At the top of a crawler's parallel lift, one piece joins the links, the camera head and the lamp bar. The datum is the rear links' upper pivot, with x forward and z up.

- Links run on both sides. Their bushes, 8 mm in bore, face the carrier at 30 mm from the middle. The front pivot is at x 32, z −40.
- The head's mount is a 48 mm barrel along x, at z 27. Its rear shoulder is at x −10, and its nut starts at x 12. The nut is 58 mm in diameter; from x 34 on, the head turns about the same axis, 90 mm in diameter at first and 96 from x 44.
- The lamp bar's back lies at x 48, centred on z −38 and 28 mm high. A cable gland, 16 mm over its corners and 19 long, points backward from its middle, with a lead behind it.

The head weighs 2.2 kg, about 140 mm ahead of the datum; bar and lamps weigh under 2 kg. Together they put about 130 N on each pivot line. It works under dirty water. Quantity: 150 yearly.

Three interfaces in two directions at right angles suit one milled block of 6061: the profile is cut from the side, then the bores from front and sides. One piece also keeps the pivots true to the head's axis.

The block is 59.8 mm wide, so the bushes have 0.1 mm of play on each side. Each pivot hole starts with a close 8 mm seat, 2.3 mm deep, so a shoulder screw bears there and not on its M6 thread.

The head sits in a ring 21 mm long, just short of the 22 between shoulder and nut. Its wall is 29.9 − 24 = 5.9 mm, and two countersunk M4 screws from the sides hold the barrel.

An 18 mm way runs back from the lamp face for gland and lead. The front pivots' blind holes end about 12 mm from the middle, so it passes between them. Four M4 threads take the bar.

The part in FreeCAD (millimetres):

```python
"""Carrier."""

import math
import FreeCAD as App
import Part
from FreeCAD import Vector

X = Vector(1, 0, 0)
Y = Vector(0, 1, 0)
SIGNS = (1, -1)
PITCH = {1.6: 0.35, 2: 0.4, 2.5: 0.45, 3: 0.5, 4: 0.7, 5: 0.8, 6: 1, 8: 1.25}
CLEAR = {1.6: 1.8, 2: 2.4, 2.5: 2.9, 3: 3.4, 4: 4.5, 5: 5.5, 6: 6.6}
SINK = 2.24  # countersink over screw diameter, ISO 10642
DRILL_POINT = 140
LEAD_IN = 0.4

LINK_BUSH_BORE = 8
FRONT_PIVOT = (32, -40)
LIFT_Y = 30
PIVOT_SEAT = 27.6
PIVOT_THREAD = 11
HEAD_Z, CARRIER_REAR, CARRIER_RING_T, CARRIER_FRONT = 27, -10, 21, 48
CARRIER_OUTLINE = [(CARRIER_REAR, -8), (22, -52), (CARRIER_FRONT, -52), (CARRIER_FRONT, -25), (32, -25), (CARRIER_REAR + CARRIER_RING_T, -4)]
CARRIER_Y, CARRIER_WAY_D, SOCKET_SCREW_AT = LIFT_Y - 0.1, 18, 6
LAMP_Z = -38
BAR_SCREWS = [(s * 20, t * 8.5) for s in SIGNS for t in SIGNS]
SOCKET_M = 48


def hole(at, outward, *steps):
    """The tools for a round hole that opens toward outward: corners (diameter, depth) from the mouth inward."""
    inward = outward * -1
    tools = []
    for (d1, deep1), (d2, deep2) in zip(steps, steps[1:]):
        if deep1 == deep2:
            continue
        base = at + inward * deep1
        if d1 == d2:
            tools.append(Part.makeCylinder(d1 / 2, deep2 - deep1, base, inward))
        else:
            tools.append(Part.makeCone(d1 / 2, d2 / 2, deep2 - deep1, base, inward))
    return tools


def point_of(d):
    return d / 2 / math.tan(math.radians(DRILL_POINT / 2))


def through(at, outward, d, depth):
    return hole(at, outward, (d, 0), (d, depth))


def seat(at, outward, d, depth):
    """A bore with its lead-in."""
    return hole(at, outward, (d + 2 * LEAD_IN, 0), (d, LEAD_IN), (d, depth))


def tap_drill(m):
    return round(m - PITCH[m], 2)


def tapped(at, outward, m, depth, start=0):
    """A blind thread, drilled two pitches deeper."""
    core, end = tap_drill(m), depth + 2 * PITCH[m]
    return hole(at, outward, (m, start), (m, depth), (core, depth), (core, end), (0, end + point_of(core)))


def countersunk(at, outward, m, thick):
    return hole(at, outward, (SINK * m, 0), (CLEAR[m], (SINK * m - CLEAR[m]) / 2), (CLEAR[m], thick))


def pivot_holes(pivots, face):
    """For shoulder screws, in both side faces."""
    tools = []
    for s in SIGNS:
        for x, z in pivots:
            at = Vector(x, s * face, z)
            tools += seat(at, Y * s, LINK_BUSH_BORE + 0.02, face - PIVOT_SEAT)
            tools += tapped(at, Y * s, 6, face - PIVOT_SEAT + PIVOT_THREAD + 1.5, start=face - PIVOT_SEAT)
    return tools


ring_front = CARRIER_REAR + CARRIER_RING_T
outline = CARRIER_OUTLINE + [(ring_front, HEAD_Z), (CARRIER_REAR, HEAD_Z)]
side = Part.makePolygon([Vector(x, -CARRIER_Y, z) for x, z in outline + outline[:1]])
carrier = Part.Face(side).extrude(Vector(0, 2 * CARRIER_Y, 0))
corners = [Vector(CARRIER_OUTLINE[k][0], 0, CARRIER_OUTLINE[k][1]) for k in (0, 1, 4, 5)]
carrier = carrier.makeFillet(9, [e for e in carrier.Edges if any(e.CenterOfMass.distanceToPoint(c) < 0.01 for c in corners)])

left = Vector(CARRIER_REAR, -CARRIER_Y, HEAD_Z)
top = Vector(CARRIER_REAR, 0, HEAD_Z + CARRIER_Y)
right = Vector(CARRIER_REAR, CARRIER_Y, HEAD_Z)
head = Part.Wire([Part.Arc(left, top, right).toShape(), Part.LineSegment(right, left).toShape()])
carrier = carrier.fuse(Part.Face(head).extrude(Vector(CARRIER_RING_T, 0, 0))).removeSplitter()

holes = seat(Vector(CARRIER_REAR, 0, HEAD_Z), X * -1, SOCKET_M, CARRIER_RING_T)
holes += pivot_holes([(0, 0), FRONT_PIVOT], CARRIER_Y)
for s in SIGNS:
    holes += countersunk(Vector(CARRIER_REAR + SOCKET_SCREW_AT, s * CARRIER_Y, HEAD_Z), Y * s, 4, CARRIER_Y - SOCKET_M / 2 + 1)
holes += through(Vector(CARRIER_FRONT, 0, LAMP_Z), X, CARRIER_WAY_D, CARRIER_FRONT - CARRIER_REAR)
for y, z in BAR_SCREWS:
    holes += tapped(Vector(CARRIER_FRONT, y, LAMP_Z + z), X, 4, 8.5)

result = carrier.cut(holes)
Part.show(result)
```
